Each rotor of an egg-shaped toy drone sits on an arm that folds into the egg's skin. Folded position; x outward from the egg's axis, z up from the table, mm.

- Outside: flush with an ellipsoid, radius 26.5, half length 31.5, centre z = 33.
- Slot: 9.4 wide at z = 33, from x = 13.35, z = 5 upward.
- Hinge: pin 1.5 at x = 15.2, z = 55; opens 90°. A torsion spring, 2.7 across and 5.9 long, sits on the pin and pushes the arm outward.
- Open stop: a wall with its inner face at x = 13, top z = 51.8.
- Motor: 6 × 15, axis along x at z = 28, front at x = 9.2, shaft inward; replaceable. Two 0.6 leads run to the hinge.
- Latch: a tooth 1.8 wide, inner face x = 11.1, lower edge z = 7.1, under a leaf at z = 7.75. The sill below is at z = 6.1, in a notch 6 wide that the hook passes through.
- Load: 5 N upward at the open tip.
- 200,000 a year.

The tug sets the root. It acts 48.5 mm from the pin, and the stop wall is reached only about 4.5 mm below it, so the tail carries 5 × 48.5 / 4.5 = 54 N. The tail therefore flares into both knuckles, and the side walls deepen towards the hinge with a 2 mm throat radius.

The rest is a light channel with a 1 mm skin and 1.15 mm sides. A cup holds 8.7 mm of the motor. Three ribs at 5.8 mm crush on the 6 mm can, so it needs no glue, and a 2 × 2.8 mm window lets a pin push it out. Two inner ribs guide the leads; a cross rib pinches them before the hinge.

The tip turns inward as a hook: two prongs and a cross bar for the tooth, with chamfered front corners.

It is injection moulded in ABS, drawn along the motor's axis so that cup, ribs and skin release together. Two side pins form the hinge holes.

The model, in build123d:

```python
"""Arm."""

import functools
import math
from build123d import *

EGG_R, EGG_HALF = 26.5, 31.5  # radius and half length
SEAM_Z = 33  # widest line, where the shells meet
WALL = 1.0
RIB = 0.9
DRAFT = 0.6  # degrees
LEAN = math.tan(math.radians(DRAFT))
ARM_ANGLES = (45, 135, 225, 315)
LEAF_END = 12.4
LEAF_WAY = 2.6  # between the prongs of a hook
CATCH_X = 11
ARM_W, ARM_DEPTH, ARM_SIDE = 9, 3, 1.15
ARM_END, ARM_TIP_Z, ARM_CORNER, ARM_EDGE = 13.6, 6.5, 1.5, 0.2
RECESS_W, RECESS_Z = 5, 7.7
WINDOW_W, WINDOW_H, WINDOW_Z, WINDOW_CORNER = 2, 2.8, 31.5, 0.35
HOOK_END, BAR_Z0, BAR_Z1 = 9.55, 6.6, 7.7  # cross bar of the hook
NOSE_L, NOSE_LEAD = 1.1, 0.6  # chamfers that lead the hook over the sill from 1.1 aside
ARM_RIB, CHANNEL_DEPTH, CHANNEL_TOP, FAN_ANGLE = 1.25, 2.4, 52, 14  # inner ribs
CUP_X, CUP_PLAY, CUP_CRUSH, CRUSH_R = 15.5, 0.1, 0.2, 0.4
GRIP_Z0, GRIP_Z1, GRIP_W = 44.8, 46, 1.1  # a cross rib pinches the leads here
HINGE_X = 15.2
HINGE_Z = 55
PIN_D = 1.5
KNUCKLE_R, KNUCKLE_GAP, KNUCKLE_TOP = 2, 6.2, 57.5
HAUNCH_X, HAUNCH_Z, HAUNCH_R = 15.8, 42, 2  # the side walls deepen from this height up to the eye's underside, and blend into it
TAIL_END, TAIL_CREST, TAIL_TOP, TAIL_NECK, TAIL_W0, TAIL_W1 = 9.8, 12.6, 59, 57.9, 6.6, 4.6
HOOD_X, HOOD_Z, HOOD_R = 12.5, 56.5, 0.6  # the tail's underside over the coil; it keeps the spring wound until the arm is fitted
SHOULDER_X, SHOULDER_W, HEEL_X = 11, 5.2, 12  # from here the tail flares into both knuckles, and slopes down to their eyes
BACK_X = 13
BACK_TOP = 51.8
BACK_RAMP = 1
MOTOR_D = 6
MOTOR_L = 15
MOTOR_X, MOTOR_Z = 9.2, 28  # front face of the can, folded
UP = (Align.CENTER, Align.CENTER, Align.MIN)
OUTWARD = (Align.MIN, Align.CENTER)
FAR = 40  # beyond the egg


def egg_r(z, inset=0.0):
    """Radius of the egg at height z, or of a skin that lies inset below its surface."""
    return (EGG_R - inset) * math.sqrt(1 - ((z - SEAM_Z) / (EGG_HALF - inset)) ** 2)


@functools.cache
def egg(inset=0.0):
    with BuildPart() as body:
        with BuildSketch(Plane.XZ.rotated((0, 0, ARM_ANGLES[0]))):
            with BuildLine():  # half an ellipse
                reach, low, high = 2 * (EGG_R - inset), SEAM_Z - EGG_HALF + inset, SEAM_Z + EGG_HALF - inset
                Bezier((0, low), (reach, low), (reach, high), (0, high), weights=(3, 1, 1, 3))
                Line((0, low), (0, high))
            make_face()
        revolve(axis=Axis.Z)
    return body.part


def slab(z0, z1):
    return Solid.make_box(2 * FAR, 2 * FAR, z1 - z0, Plane((-FAR, -FAR, z0)))


def drafted(outline, top, foot):
    """A wall or plug that has this outline at the height top and widens by the draft towards the height foot."""
    with BuildPart() as body:
        with BuildSketch(Plane.XY.offset(foot)) as root:
            Polygon(*outline, align=None)
            offset(amount=abs(top - foot) * LEAN, kind=Kind.INTERSECTION)
        extrude(root.sketch, amount=abs(top - foot), dir=(0, 0, 1 if top > foot else -1), taper=DRAFT)
    return body.part


def box_outline(x0, x1, y0, y1):
    return [(x0, y0), (x1, y0), (x1, y1), (x0, y1)]


def across(outline, width):
    """An (x, z) outline drawn out to both sides of the arm's middle plane."""
    with BuildPart() as body:
        with BuildSketch(Plane.XZ):
            Polygon(*outline, align=None)
        extrude(amount=width / 2, both=True)
    return body.part


def stop_x(z):
    """The inner face of the wall behind the hinge at height z."""
    return BACK_X + (z - BACK_TOP + BACK_RAMP) * LEAN


def arm_strip(width, centre=0.0, way=1):
    """A strip along the arm that is width wide at the egg's widest line. Towards the axis it widens (1) or narrows (-1) by the draft."""
    x0, x1 = HOOK_END - 2, EGG_R + 2
    h0, h1 = (width / 2 + way * (EGG_R - x) * LEAN for x in (x0, x1))
    with BuildPart() as strip:
        with BuildSketch():
            Polygon((x0, centre - h0), (x1, centre - h1), (x1, centre + h1), (x0, centre + h0), align=None)
        extrude(amount=2 * SEAM_Z)
    return strip.part


def knuckle_outline():
    """About the hinge: the eye, and the web over it that carries the tail."""
    top = KNUCKLE_TOP - HINGE_Z
    with BuildSketch() as outline:
        Circle(KNUCKLE_R)
        Polygon((0.1 - KNUCKLE_R, 0), (4, 0), (4, top), (-1, top), (0.1 - KNUCKLE_R, top - 1), align=None)
    return outline.sketch


def tail_plan(start):
    """The tail seen from above, from x = start outward. It tapers inward, to pass a charging well in the top of the egg."""
    full = TAIL_CREST + 1
    side = [(start, (TAIL_W1 + (TAIL_W0 - TAIL_W1) * (start - TAIL_END) / (full - TAIL_END)) / 2), (full, TAIL_W0 / 2), (FAR, TAIL_W0 / 2)]
    with BuildPart() as plan:
        with BuildSketch():
            Polygon(*[(x, -y) for x, y in side], *reversed(side), align=None)
        extrude(amount=2 * FAR)
    return plan.part


def haunch_outline():
    """What deepens the arm's side walls towards the hinge, with a round throat under the eye."""
    eye = HINGE_Z - KNUCKLE_R
    with BuildSketch() as outline:
        Polygon((HINGE_X - 1, eye + 0.3), (HAUNCH_X, eye - 0.1), (egg_r(HAUNCH_Z, ARM_DEPTH), HAUNCH_Z), (FAR, HAUNCH_Z), (FAR, HINGE_Z), (HINGE_X, HINGE_Z), align=None)
        fillet(outline.vertices().sort_by_distance((HAUNCH_X, eye))[0], HAUNCH_R)
    return outline.sketch


def coil_room():
    """Between the knuckles and under the tail, with round corners."""
    with BuildPart() as room:
        add(arm_strip(KNUCKLE_GAP - 0.2) & across([(0, 0), (FAR, 0), (FAR, HOOD_Z - (FAR - HOOD_X) * LEAN), (0, HOOD_Z + HOOD_X * LEAN)], ARM_W))
        fillet(room.faces().sort_by(Axis.Z)[-1].edges().sort_by(SortBy.LENGTH)[-2:], HOOD_R)
    return room.part


def arm_tail():
    def bearing(x):
        """The underside at x, which lies on the wall behind the hinge when the arm is open."""
        return x, HINGE_Z + HINGE_X - stop_x(HINGE_Z - HINGE_X + x)
    root = HINGE_X + 1.5
    end_z = bearing(TAIL_END)[1]
    heel = [bearing(HEEL_X), (HOOD_X, HOOD_Z), (HOOD_X + 0.1, HINGE_Z + 0.2), (HINGE_X - 1.5, HINGE_Z - 1.3), (root, HINGE_Z - 1.3)]
    with BuildPart() as shoulders:
        with BuildSketch():
            flare = [(SHOULDER_X, SHOULDER_W / 2), (SHOULDER_X + 3, SHOULDER_W / 2 + 3), (FAR, SHOULDER_W / 2 + 3)]
            Polygon(*[(x, -y) for x, y in flare], *reversed(flare), align=None)
        extrude(amount=2 * FAR)
        add(across([(root, KNUCKLE_TOP), (HINGE_X - 1, KNUCKLE_TOP), (TAIL_CREST + 1, TAIL_NECK), (SHOULDER_X, TAIL_NECK - 0.05), bearing(SHOULDER_X), *heel], 2 * ARM_W), mode=Mode.INTERSECT)
        add(arm_strip(ARM_W), mode=Mode.INTERSECT)
    with BuildPart() as tail:
        add(across([(root, TAIL_NECK - 0.05), (HINGE_X - 1, TAIL_NECK), (TAIL_CREST, TAIL_TOP), (TAIL_CREST - 1, TAIL_TOP - 0.1), (TAIL_END, end_z + RIB),
                    (TAIL_END, end_z + 0.25), bearing(TAIL_END + 0.25), *heel], TAIL_W0))
        add(tail_plan(TAIL_END), mode=Mode.INTERSECT)
        add(shoulders.part)
        add(coil_room(), mode=Mode.SUBTRACT)
    return tail.part


def arm_profile(depth, knuckle=False):
    """The arm seen from its side: all that lies outside a line depth under the skin, and the rounded root."""
    with BuildPart() as body:
        with BuildSketch(Plane.XZ):
            Polygon((ARM_END, ARM_TIP_Z), (FAR, ARM_TIP_Z + 1), (FAR, HINGE_Z + FAR - HINGE_X), (HINGE_X, HINGE_Z), (ARM_END, HINGE_Z - 2), align=None)
            with Locations((0, SEAM_Z)):
                Ellipse(EGG_R - depth, EGG_HALF - depth, mode=Mode.SUBTRACT)
            if knuckle:
                add(haunch_outline())
                with Locations((HINGE_X, HINGE_Z)):
                    add(knuckle_outline())
        extrude(amount=ARM_W, both=True)
    return body.part


def along_motor(x):
    """A plane across the motor's axis at x, looking towards the egg's axis."""
    return Plane((x, 0, MOTOR_Z), x_dir=(0, 0, 1), z_dir=(-1, 0, 0))


def recess():
    return across([(CATCH_X, 0), (FAR, 0), (FAR, RECESS_Z + (FAR - CATCH_X) * LEAN), (CATCH_X, RECESS_Z)], RECESS_W)


rear = MOTOR_X + MOTOR_L
tongue_top = RECESS_Z + ARM_SIDE
with BuildPart() as inside:
    # ribs that part the leads from the spring's leg, and two that fan out to the tip
    for side in (1, -1):
        add(arm_strip(ARM_RIB, side * (WINDOW_W + ARM_RIB + 0.1) / 2, -1) & arm_profile(CHANNEL_DEPTH) & slab(MOTOR_Z, CHANNEL_TOP))
        fan = arm_strip(ARM_RIB, 0, -1).moved(Pos(0, 0, -MOTOR_Z)).rotate(Axis.X, side * FAN_ANGLE).moved(Pos(0, 0, MOTOR_Z - MOTOR_D / 2))
        add(fan & arm_profile(CHANNEL_DEPTH - 0.3) & slab(tongue_top + 1, MOTOR_Z - MOTOR_D / 2))
    # motor cup, with a rib towards the tip and a spine beside the leads
    cup_r, cup_l = MOTOR_D / 2 + WALL + 0.2, EGG_R - CUP_X
    add(Solid.make_cone(cup_r + 1.5 * cup_l * LEAN, cup_r, cup_l, along_motor(EGG_R)))
    for z0, z1, width in ((-cup_r - 0.7, 0, ARM_RIB), (0, cup_r + 0.7, WINDOW_W + 2 * ARM_RIB + 0.3)):
        add(along_motor(CUP_X).location * drafted(box_outline(z0, z1, -width / 2, width / 2), 0, -cup_l))
    with BuildSketch(Plane.XY.offset(MOTOR_Z)):  # bore, with a lead-in
        seat = (MOTOR_D + CUP_PLAY) / 2
        mouth = seat + (rear - CUP_X) * LEAN
        Polygon((CUP_X, 0), (rear, 0), (rear, seat), (CUP_X + 0.2, mouth), (CUP_X, mouth + 0.1), align=None)
    revolve(axis=Axis((0, 0, MOTOR_Z), (1, 0, 0)), mode=Mode.SUBTRACT)
    with Locations(along_motor(rear + 0.2)):  # three straight crush ribs grip the motor
        with PolarLocations((MOTOR_D - CUP_CRUSH) / 2 + CRUSH_R, 3, 60):
            rib_l = rear - CUP_X - 0.8
            Cylinder(CRUSH_R, rib_l, align=UP)
            with Locations((0, 0, rib_l)):
                Cone(CRUSH_R, 0.1, 0.7, align=UP)
    way = arm_strip(WINDOW_W + 0.2) & slab(MOTOR_Z - 1, CHANNEL_TOP + 1)  # way of the leads, and their grip
    add(way, mode=Mode.SUBTRACT)
    add((arm_strip(ARM_W - RIB) - arm_strip(GRIP_W)) & arm_profile(CHANNEL_DEPTH - 0.1) & slab(GRIP_Z0, GRIP_Z1))
    # knuckles
    with BuildSketch(Plane.XZ):
        with Locations((HINGE_X, HINGE_Z)):
            add(knuckle_outline())
            Polygon((-1, CHANNEL_TOP - HINGE_Z), (6, CHANNEL_TOP - HINGE_Z - 0.2), (6, KNUCKLE_R), (-1, KNUCKLE_R), align=None)
    add((extrude(amount=ARM_W / 2 - RIB / 2, both=True, mode=Mode.PRIVATE) - arm_strip(KNUCKLE_GAP - 0.2)) & arm_profile(ARM_DEPTH, True))
    add(arm_tail())
    # roof of the recess, and solid corners beside it
    add(across([(ARM_END, ARM_TIP_Z + 0.2), (FAR, ARM_TIP_Z + 1), (FAR, tongue_top + 1), (ARM_END, tongue_top)], ARM_W - RIB))
    add((across([(ARM_END, ARM_TIP_Z + 0.2), (FAR, ARM_TIP_Z + 1), (FAR, tongue_top + 3), (ARM_END, tongue_top + 2)], ARM_W - RIB) - arm_strip(RECESS_W + 0.6)) & arm_profile(ARM_DEPTH + 0.05))
    add(egg(WALL / 2), mode=Mode.INTERSECT)
with BuildPart() as arm:
    add(egg() & ((arm_strip(ARM_W) & arm_profile(ARM_DEPTH, True)) + arm_tail()))
    add(egg(WALL) & arm_strip(ARM_W - 2 * ARM_SIDE), mode=Mode.SUBTRACT)
    add(inside.part)
    with BuildSketch():  # rounded corners of the tip
        with Locations((ARM_END - 1, 0)):
            Rectangle(ARM_CORNER + 1, 2 * ARM_W, align=OUTWARD)
        with Locations((ARM_END, 0)):
            RectangleRounded(FAR, ARM_W + 2 * (EGG_R - ARM_END) * LEAN, ARM_CORNER, align=OUTWARD, mode=Mode.SUBTRACT)
    extrude(amount=MOTOR_Z / 2, mode=Mode.SUBTRACT)
    add(recess(), mode=Mode.SUBTRACT)  # its roof rises outward by the draft
    # hook: two prongs that turn inward and down to a cross bar with a ramp
    prongs = [(ARM_END, RECESS_Z + (ARM_END - CATCH_X) * LEAN), (CATCH_X, RECESS_Z), (CATCH_X, BAR_Z0), (HOOK_END, BAR_Z0 + 0.1), (HOOK_END, BAR_Z1), (CATCH_X, tongue_top - 0.08), (ARM_END, tongue_top)]
    leaf_way = [(HOOK_END, BAR_Z1 - 0.3), (HOOK_END + 0.5, BAR_Z1 - 0.02), (CATCH_X, BAR_Z1), (LEAF_END + 0.4, BAR_Z1), (LEAF_END + 0.4, FAR), (HOOK_END, FAR)]
    add((across(prongs, RECESS_W + 1) & arm_strip(RECESS_W + 0.3, 0, -1)) - (across(leaf_way, RECESS_W) & arm_strip(LEAF_WAY)))
    with BuildSketch(Plane.XY.offset(BAR_Z0)):  # lead-in on both front corners of the hook
        half = (RECESS_W + 0.3) / 2 - (EGG_R - HOOK_END) * LEAN
        Polygon((HOOK_END, half - NOSE_LEAD), (HOOK_END + 2 * NOSE_L, half + NOSE_LEAD), (HOOK_END, half + NOSE_LEAD), align=None)
        mirror(about=Plane.XZ)
    extrude(amount=tongue_top - BAR_Z0, mode=Mode.SUBTRACT)
    with BuildSketch(Plane.YZ.offset(EGG_R)):  # window over the motor's leads
        with Locations((0, WINDOW_Z)):
            RectangleRounded(WINDOW_W, WINDOW_H, WINDOW_CORNER)
    extrude(amount=2 * WALL, both=True, mode=Mode.SUBTRACT)
    with Locations(Location((HINGE_X, 0, HINGE_Z), (90, 0, 0))):
        Cylinder(PIN_D / 2 + 0.1, 2 * ARM_W, mode=Mode.SUBTRACT)
    skin = arm.faces().sort_by_distance((FAR, 0, SEAM_Z))[0]
    fillet(skin.edges().sort_by(SortBy.LENGTH)[-2:], ARM_EDGE)

result = arm.part
```
